Hub of a stopcock's handle: it turns the plug, holds the spring down and stops the turn. Heights are above the duct's axis; angles are from the lever.

- Housing: 10.8 mm across, top at 6.5. It has a 6 mm spring pocket, and round it a track out to radius 4.6 mm, floor at 4.9, from 25° to 155° with the valve open. Shutting turns the handle 90° towards 25°.
- Spring: 5.7 mm outside, 0.7 mm wire, standing at 4.4 and 4.6 mm long when fitted. It should stay in this part when the valve is stripped.
- Plug tail: 3.9 mm, top at 10.6, with a flat 1.5 mm from the axis on the lever's side from 8.6 up; tapped M2 for an ISO 10642 screw 8 mm long.
- Lever: 2.5 mm rod of 17-4PH at height 12.2, loaded with 30 N at 16 mm.
- Steam at 134 °C; 3,000 a year.

The lever is 17-4PH and has to become one piece with this hub, so I use the same steel, weld the two by laser and age them together. The hub is turned, with the tooth and tail socket milled.

A skirt as wide as the housing starts at 6.65, 0.15 mm above it, and slopes in to a 5.8 mm stem. The stem has a blind cross hole for the lever and a countersink that hides the screw head.

Under the skirt a tooth 40° wide, from 115° to 155°, runs in the 130° track and leaves 90°. At 30 N on the lever it takes 480 / 3.5 = 137 N, or about 115 MPa on its flat flank.

The spring's pocket narrows at the top to 5.62 mm, 0.08 mm under the spring, and so grips the end coil. Above it, the socket for the tail has 0.07 mm of play on its round and its flat, and corners rounded to 0.5 mm, for a 1 mm cutter. These leave 0.04 mm beside the sharp edges of the tail's flat. Corners of 0.8 mm would suit a stouter cutter but leave only 0.01 mm there, which ordinary tolerances use up, so the hub could jam on the tail.

CAD program (FreeCAD, mm):

```python
"""Spring cap."""

import math

import FreeCAD as App
import Part
from FreeCAD import Vector

BARREL_D = 10.8
BARREL_END = 6.5
TAIL_D = 3.9
TAIL_TOP = 10.6
FLAT_X = 1.5
FLAT_PLAY = 0.07
FLAT_R = 0.5  # for a 1 mm cutter; with tolerances, a larger corner could touch the sharp edges of the tail's flat
CAP_LOW, SKIRT_TOP, STEM_LOW, STEM_D, CAP_TOP = BARREL_END + 0.15, 7.4, 10.1, 5.8, 15.2
SINK_D = 4.48
SCREW_HOLE = 2.2
POCKET_D = 6
SPRING_TOP = 9
SPRING_D = 5.7
WIRE = 0.7
NEST_D = SPRING_D - 0.08  # grips the end coil, so that the spring stays in the cap
LEVER_Z = 12.2
LEVER_D = 2.5
LEVER_FOOT = 1.5
STOP_R, STOP_FROM, STOP_TO, STOP_CORNER, STOP_LOW = 4.4, 115, 155, 0.4, 5.3  # stop tooth under the cap
CAP_OUTLINE = [(0, CAP_TOP), (STEM_D / 2, CAP_TOP, 0.4), (STEM_D / 2, STEM_LOW, 0.5), (BARREL_D / 2, SKIRT_TOP), (BARREL_D / 2, CAP_LOW)]
CAP_POCKET = [(POCKET_D / 2, STOP_LOW), (POCKET_D / 2, SPRING_TOP - 1.5 * WIRE), (NEST_D / 2, SPRING_TOP - 0.75 * WIRE), (NEST_D / 2, SPRING_TOP)]


def turned(*corners):
    """A solid turned about Z from a closed outline, rounded where a corner has a radius."""
    points = [Vector(c[0], 0, c[1]) for c in corners]
    outline = Part.Face(Part.makePolygon(points + points[:1]))
    solid = outline.revolve(Vector(0, 0, 0), Vector(0, 0, 1), 360)
    for _, z, radius in (c for c in corners if len(c) == 3):
        rim = [e for e in solid.Edges if isinstance(e.Curve, Part.Circle) and abs(e.CenterOfMass.z - z) < 1e-6]
        solid = solid.makeFillet(radius, rim)
    return solid


def upright_edges(solid):
    """The edges that run from the bottom of a prism to its top."""
    return [e for e in solid.Edges if abs(e.Vertexes[0].Z - e.Vertexes[-1].Z) > 1e-6]


def sector(radius, start, end, corner, low, height):
    """A slice of a disc between two angles, with its outer corners rounded."""
    first, middle, last = (
        Vector(radius * math.cos(math.radians(a)), radius * math.sin(math.radians(a)), low)
        for a in (start, (start + end) / 2, end)
    )
    centre = Vector(0, 0, low)
    rim = Part.Arc(first, middle, last).toShape()
    outline = Part.Wire([rim, Part.makeLine(last, centre), Part.makeLine(centre, first)])
    solid = Part.Face(outline).extrude(Vector(0, 0, height))
    outer = [e for e in upright_edges(solid) if math.hypot(e.CenterOfMass.x, e.CenterOfMass.y) > radius / 2]
    return solid.makeFillet(corner, outer)


def tail_socket():
    """The cap's socket for the flatted tail."""
    radius = TAIL_D / 2 + FLAT_PLAY
    height = TAIL_TOP - SPRING_TOP
    socket = Part.makeCylinder(radius, height, Vector(0, 0, SPRING_TOP))
    socket = socket.cut(Part.makeBox(radius, 2 * radius, height, Vector(FLAT_X + FLAT_PLAY, -radius, SPRING_TOP)))
    return socket.makeFillet(FLAT_R, upright_edges(socket))


cap = turned(*CAP_OUTLINE, (0, CAP_LOW))
cap = cap.fuse(sector(STOP_R, STOP_FROM, STOP_TO, STOP_CORNER, STOP_LOW, CAP_LOW - STOP_LOW)).removeSplitter()
cap = cap.cut(turned((0, STOP_LOW), *CAP_POCKET, (0, SPRING_TOP)))
cap = cap.cut(tail_socket())

# countersunk screw hole
cap = cap.cut(Part.makeCylinder(SCREW_HOLE / 2, CAP_TOP - STOP_LOW, Vector(0, 0, STOP_LOW)))
cap = cap.cut(Part.makeCone(SINK_D / 2, 0, SINK_D / 2, Vector(0, 0, CAP_TOP), Vector(0, 0, -1)))

# lever hole
cap = cap.cut(Part.makeCylinder(LEVER_D / 2, STEM_D, Vector(LEVER_FOOT, 0, LEVER_Z), Vector(1, 0, 0)))

result = cap.removeSplitter()
Part.show(result)
```
